On one side, the robot's wrist turns in a fork through a reducer; this piece ties the reducer's carrier to the fork and holds the input shaft's bearing. Datum: the carrier's face, Z outward. The carrier has a bore of 60, twelve M12 threads on a 92 circle, and a locating pin with a 6 mm shank to be carried by your piece at radius 51, midway between two threads. The fork's bore is 116; its outer face lies at Z 18, with eighteen M8 threads on 134.

The bearing is 25 x 47 x 16, with its inner face at Z 6. A seal 28 x 40 x 7 goes inside it. A belt passes at Z 39, and nothing may reach it. Peak torque is 3400 N m. Grease lies behind the seal; an O-ring 72 x 2 in the carrier's face, inside the M12 threads, keeps it out of the joint and needs a plain face on your piece. 300 a year.

Torque enters through one bolt circle and leaves through another, while all the fits share one axis. So the hub is a stepped disc, turned from a slice of C45.

A short spigot centres it in the carrier, and a body of 115.95 in the fork. A flange 148 across and 10 thick lies on the fork; M8 heads on it end at Z 36, 3 below the belt. The M12 heads would stand higher, so they are sunk 13.

Friction carries the torque. The M12 bolts hold 12 x 55 kN x 0.15 x 0.046 m = 4.6 kN m. Eighteen M8 at 25 kN hold about the same on their wider circle.

The bearing's bore is turned to 46.985 for a light press, with a circlip groove outside it. A 36 mm lip parts it from the seal's seat. The pin's hole is reamed in a jig.

CAD program (CadQuery, mm):

```python
"""A5 hub. The carrier's face, the brief's Z 0, lies at z = 110 here; Z points outward."""

import math
import cadquery as cq

BEARING_GRIP = 0.015  # a seat M7 is so much smaller than its outer ring
PIN_SHANK = (6, 9)
CARRIER_SPIGOT = 60 - 0.03
CARRIER_CIRCLE, DOWEL_CIRCLE, DOWEL_ANGLE = 92, 102, 15
HUB_SEAT, HUB_BORE, HUB_FLANGE, HUB_TOP, HUB_CIRCLE = 128, 116, 148, 138, 134
HUB_SPIGOT = HUB_BORE - 0.05
A5_FACE = 110
A5_BEARING = (25, 47, 16)
A5_BEARING_Z = 116
A5_BEARING_TOP = A5_BEARING_Z + A5_BEARING[2]
BEARING_SEAT = A5_BEARING[1] - BEARING_GRIP

# (diameter, z) of the turned profile
HUB = [
    (40, A5_FACE - 4),
    (CARRIER_SPIGOT, A5_FACE - 4),
    (CARRIER_SPIGOT, A5_FACE),
    (HUB_SPIGOT, A5_FACE),
    (HUB_SPIGOT, HUB_SEAT),
    (HUB_FLANGE, HUB_SEAT),
    (HUB_FLANGE, HUB_TOP),
    (BEARING_SEAT, HUB_TOP),
    (BEARING_SEAT, A5_BEARING_Z),
    (36, A5_BEARING_Z),
    (36, A5_FACE + 4),
    (40, A5_FACE + 4),
]

hub = (
    cq.Workplane("XZ")
    .polyline([(d / 2, z) for d, z in HUB])
    .close()
    .revolve(360, (0, 0, 0), (0, 1, 0))
)
hub = hub.faces("<Z or >Z").edges().chamfer(0.5)
hub = (
    hub.edges("%CIRCLE")
    .filter(lambda e: abs(e.Center().z - A5_FACE) < 0.01 and abs(e.radius() - HUB_SPIGOT / 2) < 0.01)
    .chamfer(1)
)

# DIN 472
circlip_groove = (
    cq.Workplane("XY", origin=(0, 0, A5_BEARING_TOP))
    .circle(49.5 / 2)
    .circle((A5_BEARING[1] - 2) / 2)
    .extrude(1.85)
)
hub = hub.cut(circlip_groove)

# screw holes: M8 in the flange, M12 into the carrier
top = cq.Workplane("XY", origin=(0, 0, HUB_TOP))
hub = hub.copyWorkplane(top).polarArray(HUB_CIRCLE / 2, 10, 360, 18).hole(9)
hub = hub.copyWorkplane(top).polarArray(CARRIER_CIRCLE / 2, 0, 360, 12).cboreHole(13.5, 20, 13)

# The shank of a diamond pin is pressed into it.
angle = math.radians(DOWEL_ANGLE)
pin_hole = (
    cq.Workplane("XY", origin=(0, 0, A5_FACE))
    .moveTo(DOWEL_CIRCLE / 2 * math.cos(angle), DOWEL_CIRCLE / 2 * math.sin(angle))
    .circle(PIN_SHANK[0] / 2)
    .extrude(PIN_SHANK[1] + 1)
)

result = hub.cut(pin_hole)
```
